The suction head of a glass lifter swings by hand, 90° to each side, about a 40 mm pin. We need the hub that this pin turns in, one per machine and 150 a year. The pin is held by two yoke plates with 67 mm between them. Two 12 mm steel plates, whose inner faces are 30 mm apart and centred in that gap, carry the hub and are welded to it. The barrel of the swing lock, 36 mm across, turns with the yoke 50 mm from the pin's axis, and its mouth stands 1.5 mm off the rear one of these plates. The bearings are dry-running flanged bushes, 44 mm outside and 26 mm long over all, with a flange 53 mm across and 2 mm thick. A 600 kg pane loads the hub with 5.9 kN along the pin and tips it with 2.2 kN m. No one should have to grease it.

The tipping moment governs, so the two bushes go as far apart as the yoke allows. The hub is 62 mm long. With a 2 mm flange at each end that makes 66 in a gap of 67, leaving 1 mm to turn freely.

Each bush fills 24 mm of bore, and their middles are 38 mm apart. 2.2 kN m over 38 mm is 58 kN, or 60 MPa on 40 × 24 mm. PTFE-lined bushes take that at the slow speed of a hand-swung head.

Outside it measures 60 mm. The 8 mm wall backs the 53 mm flange fully and stands up to welding. The ends project 4 mm past the carrying plates for the weld. At the rear the lock's barrel passes only 2 mm from the hub, and the play lets it come 0.5 mm nearer the plate, so a 4 mm fillet would catch it. The rear plate's hole therefore needs a 3 mm bevel on its outer side before welding, and the weld must fill it flush, with a fillet of no more than 2 mm each way over it. A 3 mm fillet would still stand 1 mm high under the barrel's edge, which comes just as near to the plate. Together bevel and fillet give a throat of 3.6 mm, against 2.8 mm for a plain 4 mm fillet.

It is turned from S355 tube, which welds easily. The 44 mm bore gets its final size after welding, which would pull it out of round. It has a 1 mm chamfer at every edge, and no grease hole.

CAD program (CadQuery, mm):

```python
"""Swing boss."""

import cadquery as cq

LINER_WALL = 2
SWING_BOSS = (40, 60, 62)


def make_sleeve(bore, outside, length, lead=0.5):
    return (
        cq.Workplane("XY")
        .workplane(offset=-length / 2)
        .circle(outside / 2)
        .circle(bore / 2)
        .extrude(length)
        .edges("%CIRCLE")
        .chamfer(lead)
    )


result = make_sleeve(SWING_BOSS[0] + 2 * LINER_WALL, *SWING_BOSS[1:], 1)
```
